One end of a contactor's coil, a 0.1 mm enamelled wire, has to reach a screw terminal at the case's upper end. This part joins the two and carries under 0.2 A. It lies flat on the plastic coil former. From the case's centre, two 2 mm plastic pegs, 4.3 mm tall, rise at x -14.9, y 16 and 21.5; the wire comes up near x -16, y 0. The M3 x 0.5 terminal screw stands at x -15.9, y 29.2, with a clamp washer of 6.8 x 6 mm that presses the control wire against the part. Behind the screw there is a free hole, 4.8 mm across. The yearly need is 200,000.

The current is tiny; the screw thread and the solder joint settle the design. It is stamped in a progressive die from 1.21 mm brass, then tinned so that it solders well.

A bar 4.8 mm wide runs from near the wire to the screw, where it widens to a 6.8 mm pad as wide as the washer. The sheet alone would give M3 only 2.4 turns. A collar drawn 1.1 mm down into the free hole makes it 4.6.

For the wire, a tag 2 mm wide is lanced out of the bar and stands 3.9 mm above it. The end is wrapped round it and soldered at the tip. The window left behind keeps 1.4 mm of brass on each side.

Two 2.2 mm holes drop over the pegs, which are then headed with heat to hold the terminal.

The model, in OpenSCAD:

```openscad
// Coil terminal A1. Here x = 0 is the middle of the bar, which lies at x -14.9 in the case;
// y counts from the case's centre, and z from the face that lies on the coil former.

$fn = 96;

PITCH = 10.6;
POLES = [for (k = [0 : 3]) (k - 1.5) * PITCH];
SHEET = 1.21;
END_Y = 29.2;
PEG_HOLE = 2.2;
PEG_Y = [16, 21.5];
BAR_X = 14.9;
BAR_W = 4.8;
PAD_W = 6.8;
PAD_L = 6;
LANCE_W = 2;
LANCE_L = 4.5;
LANCE_Y = 7.5;
PAD_X = POLES[3] - BAR_X;
ROOM_Y = 23.8;
LEDGE_Y = 25.5;
CORNER = 0.6;
COIL_THREAD = 3;
COIL_COLLAR = 1.1;
eps = 0.01;

A1_OUTLINE = [
    [BAR_W / 2, LANCE_Y - 2.5],
    [BAR_W / 2, END_Y + PAD_L / 2],
    [-PAD_X - PAD_W / 2, END_Y + PAD_L / 2],
    [-PAD_X - PAD_W / 2, LEDGE_Y],
    [-BAR_W / 2, ROOM_Y],
    [-BAR_W / 2, LANCE_Y - 2.5]
];

// An outline with its inner and outer corners rounded.
module rounded(outline, r) {
    offset(r = r) offset(delta = -r)
        offset(r = -r) offset(delta = r)
            polygon(outline);
}

// A flat blank; a drawn collar gives its thread its length.
module stamping(outline, thickness, thread, collar, collar_h) {
    difference() {
        union() {
            linear_extrude(thickness) rounded(outline, CORNER);
            translate([collar[0], collar[1], -collar_h])
                cylinder(d = thread + thickness, h = collar_h + thickness / 2);
        }
        translate([collar[0], collar[1], -collar_h - eps])
            cylinder(d = thread, h = collar_h + thickness + 2 * eps);
    }
}

module terminal() {
    difference() {
        stamping(A1_OUTLINE, SHEET, COIL_THREAD, [-PAD_X, END_Y], COIL_COLLAR);
        for (y = PEG_Y)
            translate([0, y, -eps])
                cylinder(d = PEG_HOLE, h = SHEET + 2 * eps);
        // The winding's end is wrapped round a lanced tag and soldered at its tip
        translate([-LANCE_W / 2, LANCE_Y, -eps])
            cube([LANCE_W, LANCE_L, SHEET + 2 * eps]);
    }
    translate([-LANCE_W / 2, LANCE_Y - SHEET / 2, 0])
        cube([LANCE_W, SHEET, SHEET / 2 + LANCE_L]);
}

terminal();
```
